We need the battery deck of a 5-inch quadcopter, 1,000 a year and light.

Datum: centre of the flight stack, +y aft, mm. It rests on eight M2 standoffs at (±16.5, -46.5), (±12, -26.2), (±12, 26.3) and (±11.5, 70), screwed from above. Two camera side plates, 2 thick with inner faces 22.8 apart, push a tab 5 long up into it at y = -40.7 and rise in front of it from y = -50.7. An upright battery plug, 15.6 wide and 8 deep, stands at (0, 82.7); the deck must reach to the housing round it but not touch the plug.

The battery sits on an adhesive pad and is held by a 20 mm strap, which goes round the deck between y = 34 and 61. In a crash the battery presses with 250 N, at worst at one point at the centre.

The crash load decides this deck. Its longest span, between the standoffs at y = -26.2 and 26.3, is 52.5 mm. I mill it from 1.5 mm 7075-T6 sheet.

With 250 N at mid-span the moment is 250 x 52.5 / 4 = 3,280 N mm. The full section there, 25 x 1.5²/6 = 9.4 mm³, sees 350 MPa. Eight pockets in the top face, 0.7 mm deep, save mass, but the section beside the centre then sees about 430 MPa. Yield is about 500, so a point load leaves little margin; a battery that lies flat loads it less.

The edges draw in to 25 mm between the standoffs, and the strap lies in the rear waist. The deck widens again round the screws. The tab slots are 2.2 x 5.2 mm with corners drilled out at 1.2 mm. At the tail a notch stops 0.5 mm short of the plug, with a horn on each side over the housing.

The model, in FreeCAD:

```python
"""Top plate."""

import math
import FreeCAD as App
import Part
from FreeCAD import Vector

TOP_T = 1.5
SIDE_T = 2
TOP_POCKET = 0.7
POCKET_R = 1.6
M2_HOLE = 2.1
RELIEF_D, RELIEF_IN = 1.2, 0.3  # drilled corners of the tab slots
NOSE_POST, FRONT_POST, MID_POST, TAIL_POST = (16.5, -46.5), (12, -26.2), (12, 26.3), (11.5, 70)
CAMERA_W = 19
SHIM_SQUEEZE = 0.1
SHIM_T = 2  # foam shim between the camera and each side plate
CAGE_W = CAMERA_W + 2 * (SHIM_T - SHIM_SQUEEZE)
NOSE_Y = -50.5
TAB_L = 5
TAB_PLAY = 0.2
HIGH_TAB_Y = -40.7
XT60_W = 15.6
XT60_D = 8
XT60_Y = 82.7


def flipped(corners):
    """The same corners on the other side of the centre line."""
    return [(-x, *rest) for x, *rest in reversed(corners)]


def whole(half):
    return half + flipped(half)


def pairs(*points):
    return [(side * x, y) for x, y in points for side in (1, -1)]


NOSE = [(3.6, -46.2, 2), (8.5, NOSE_Y, 2), (17.7, NOSE_Y, 1.5), (19.3, -48.7, 1.5), (19.3, -40.2, 1.5), (15, -35.7, 2)]
TOP_W = 25
TOP_OUTLINE = whole([*NOSE, (14.8, -23.3, 1.5), (TOP_W / 2, -20, 2), (TOP_W / 2, 17.5, 2), (15, 21, 1.5), (15, 31, 1.5),
                     (TOP_W / 2, 34.5, 2), (TOP_W / 2, 60, 2), (14.5, 63.5, 1.5), (14.5, 76.8, 1), (11.5, 80, 1),
                     (XT60_W / 2 + 0.7, 80, 0.5), (XT60_W / 2 + 0.2, XT60_Y - XT60_D / 2 - 0.5, 0.9)])
SLOT_X, SLOT_SLANT, SLOT_LEDGE = (3, 7.8), 1.7, 0.6
SLOTS = [(-19.2, -0.8, 1), (3.1, 21.1, -1), (29.6, 45, 1), (48.4, 63.9, -1)]  # from, to, and 1 where the inner side is the longer


def pockets(*plans):
    """Each plan with round corners, on both sides."""
    half = [[(x, y, POCKET_R) for x, y in plan] for plan in plans]
    return half + [flipped(plan) for plan in half]


def slots(ledge=0):
    """Plans of the eight pockets. Each lies under a window in the battery pad, and its ends stand in from the window's by the ledge."""
    plans = []
    for start, end, way in SLOTS:
        inner, outer = (ledge, ledge + SLOT_SLANT)[::way]
        plans.append([(SLOT_X[0], start + inner), (SLOT_X[1], start + outer), (SLOT_X[1], end - outer), (SLOT_X[0], end - inner)])
    return pockets(*plans)


def tab_slots(y):
    x0, x1 = (CAGE_W - TAB_PLAY) / 2, (CAGE_W + TAB_PLAY) / 2 + SIDE_T
    y0, y1 = y - (TAB_L + TAB_PLAY) / 2, y + (TAB_L + TAB_PLAY) / 2
    slot = [(x0, y0, 0), (x1, y0, 0), (x1, y1, 0), (x0, y1, 0)]
    return [slot, flipped(slot)]


def reliefs(*outlines):
    """Where the drill clears each sharp inside corner."""
    places = []
    for corners in outlines:
        for before, (x, y, radius), after in zip(corners[-1:] + corners, corners, corners[1:] + corners):
            if not radius:
                inward = sum(((Vector(*p[:2]) - Vector(x, y)).normalize() for p in (before, after)), Vector())
                places.append((x + RELIEF_IN * inward.x, y + RELIEF_IN * inward.y))
    return places


def profile(corners, z=0):
    """A face of corners with their radii."""
    arcs, ends = [], []
    for before, (x, y, radius), after in zip(corners[-1:] + corners, corners, corners[1:] + corners):
        corner = Vector(x, y, z)
        if not radius:
            arcs.append(None)
            ends.append((corner, corner))
            continue
        u = (Vector(before[0], before[1], z) - corner).normalize()
        v = (Vector(after[0], after[1], z) - corner).normalize()
        half_angle = u.getAngle(v) / 2
        setback = radius / math.tan(half_angle)
        start, end = corner + u * setback, corner + v * setback
        middle = corner + (u + v).normalize() * (radius / math.sin(half_angle) - radius)
        arcs.append(Part.Arc(start, middle, end).toShape())
        ends.append((start, end))
    edges = []
    for arc, (_, end), (following, _) in zip(arcs, ends, ends[1:] + ends[:1]):
        if arc:
            edges.append(arc)
        edges.append(Part.LineSegment(end, following).toShape())
    return Part.Face(Part.Wire(edges))


def upward(corners, height, z=0):
    """Extrudes a plan (x, y) from z."""
    return profile(corners, z).extrude(Vector(0, 0, height))


def drill(shape, holes):
    """Through holes, as {diameter: places}."""
    for diameter, places in holes.items():
        shape = shape.cut([Part.makeCylinder(diameter / 2, TOP_T + 2, Vector(x, y, -1)) for x, y in places])
    return shape


TOP_POCKETS, TOP_SLOTS = slots(SLOT_LEDGE), tab_slots(HIGH_TAB_Y)
TOP_HOLES = {RELIEF_D: reliefs(*TOP_SLOTS), M2_HOLE: pairs(NOSE_POST, FRONT_POST, MID_POST, TAIL_POST)}

plate = upward(TOP_OUTLINE, TOP_T)
plate = plate.cut([upward(plan, TOP_POCKET, TOP_T - TOP_POCKET) for plan in TOP_POCKETS])
plate = plate.cut([upward(plan, TOP_T) for plan in TOP_SLOTS])
plate = drill(plate, TOP_HOLES)

result = plate.removeSplitter()
Part.show(result)
```
